Outer shell of a hinged, heated lid for a bench shaker. Datum: middle of the lid's rim, z up.

- The lid sinks between two cheeks 192 mm apart at the rim.
- Hinge pins lie at y 76.5, z -3.5. Hinge leaves take M3 screws through the rear wall at x ±50.5 and ±69.5, 6 mm up. A steel plate, 150 x 44 x 3 mm, lies inside that wall and takes these screws and four more, 38 mm up.
- A bow handle takes M3 screws through the front wall at x ±53, 27 mm up.
- A black inner liner hangs on M3 spacers that end at z 38, at (±63, 59) and (±84.5, -11). Liner, heater and insulation reach z 48.5 over the middle.

With the lid fully open against its stop, someone may pull the handle with 50 N. That puts 410 N on the rear wall, 22 mm from the pins. Outside it's wiped with ethanol. Plan for 1,000 a year.

The shell is seen and touched, and it needs bosses inside, so I mould it in PC-ABS with 2.5 mm walls and 3 degrees of draft. At 187 mm wide it leaves about 2.5 mm to each cheek. The roof is domed to 66 mm, which clears the insulation and is stiffer than a flat one.

The pull at the open stop decides the rear. The steel plate spreads the load over the wall, and a thin gusset beside each of its ends, about 21 mm long, ties the wall to the roof.

Four cored bosses come down to z 38 and take M3 inserts for the spacers. Ribs tie the two side bosses to the walls.

The holes for handle and hinges point sideways. I drill them in a jig after moulding, at 3.4 mm, so the tool opens straight and needs no slides.

The part in build123d (millimetres):

```python
"""Lid shell."""

from functools import cache
from math import radians, tan
from build123d import *

LID_W, LID_L, LID_R, LID_DRAFT, LID_T, LID_EDGE_R = 187, 155, 17, 3, 2.5, 12
LID_TOP = [(-80, 47), (10, 66), (80, 52)]
LID_SCREWS = [(-63, 59), (63, 59), (-84.5, -11), (84.5, -11)]
LID_SPACER_H = 30
LINER_Z = 6
LINER_T = 2
HANDLE_Z = 27
HANDLE_HOLES = 106
HINGE_X = 60
LEAF_PITCH = 19
BACK_SCREW_V = (6, 38)
GUSSET, GUSSET_X, GUSSET_Y = (1, 26), 77.5, 66  # beside the back plate's ends, from the rear wall to the roof
LEAF_XS = [x + u for x in (-HINGE_X, HINGE_X) for u in (-LEAF_PITCH / 2, LEAF_PITCH / 2)]
BACK_SCREWS = [(x, v) for v in BACK_SCREW_V for x in LEAF_XS]
LID_BOSS_Z = LINER_Z + LINER_T + LID_SPACER_H
LID_FRONT = Pos(0, -LID_L / 2 + HANDLE_Z * tan(radians(LID_DRAFT)), HANDLE_Z) * Rot(90 - LID_DRAFT, 0, 0)
LID_BACK = Rot(0, 0, 180) * Pos(0, -LID_L / 2) * Rot(90 - LID_DRAFT, 0, 0)


def slab(size, r, z0, z1, taper=0, at=(0, 0), grow=0):
    """A round-cornered block that narrows from z0 to z1."""
    with BuildPart() as p:
        with BuildSketch(Plane((*at, z0))):
            RectangleRounded(size[0] + 2 * grow, size[1] + 2 * grow, r + grow)
        extrude(amount=z1 - z0)
        if taper:
            draft(p.faces().sort_by(Axis.Z)[1:-1], Plane.XY.offset(z0), taper if z1 > z0 else -taper)
    return p.part


def turned(outline):
    """A round piece from its (diameter, z) corners."""
    with BuildPart() as p:
        with BuildSketch(Plane.XZ):
            Polygon([(d / 2, z) for d, z in outline], align=None)
        revolve(axis=Axis.Z)
    return p.part


def pegs(places, d, z0, z1, taper=0):
    """Bosses or holes that narrow from z0 to z1."""
    peg = turned([(0, z0), (d, z0), (d - 2 * abs(z1 - z0) * tan(radians(taper)), z1), (0, z1)])
    return [Pos(*at) * peg for at in places]


@cache
def lid_form(inset):
    with BuildPart() as p:
        add(slab((LID_W, LID_L), LID_R, 0, 75, LID_DRAFT, grow=-inset))
        with BuildSketch(Plane.YZ):
            with BuildLine():
                ThreePointArc(LID_TOP)
                Polyline(LID_TOP[2], (LID_TOP[2][0], -5), (LID_TOP[0][0], -5), LID_TOP[0])
            make_face()
            if inset:
                offset(amount=-inset)
        extrude(amount=LID_W, both=True, mode=Mode.INTERSECT)
        fillet(p.faces().sort_by(Axis.Z)[-1].edges(), LID_EDGE_R - inset)
    return p.part


def lid_moulding():
    with BuildPart() as bosses:
        add(pegs(LID_SCREWS, 7, LID_BOSS_Z, 70, -0.6))
        for x, y in LID_SCREWS[2:]:  # ribs tie the side bosses to the walls
            add(slab((8, 3), 0.3, LID_BOSS_Z + 1, 70, -1.5, (x + 4 * x / abs(x), y)))
        for x in (-GUSSET_X, GUSSET_X):
            add(slab(GUSSET, 0.3, LINER_Z + LINER_T + 1, 70, -0.55, (x, GUSSET_Y)))
        add(pegs(LID_SCREWS, 4, LID_BOSS_Z, LID_BOSS_Z + 6), mode=Mode.SUBTRACT)
        add(pegs(LID_SCREWS, 3.9, LID_BOSS_Z + 6, 70, 0.6), mode=Mode.SUBTRACT)
    with BuildPart() as p:
        add(lid_form(0))
        add(lid_form(LID_T) - bosses.part, mode=Mode.SUBTRACT)
    return p.part


with BuildPart() as p:
    add(lid_moulding())
    with Locations(LID_FRONT), GridLocations(HANDLE_HOLES, 0, 2, 1):
        Hole(1.7, 2 * LID_T)
    with Locations(LID_BACK), Locations(BACK_SCREWS):
        Hole(1.7, 2 * LID_T)

result = p.part
```
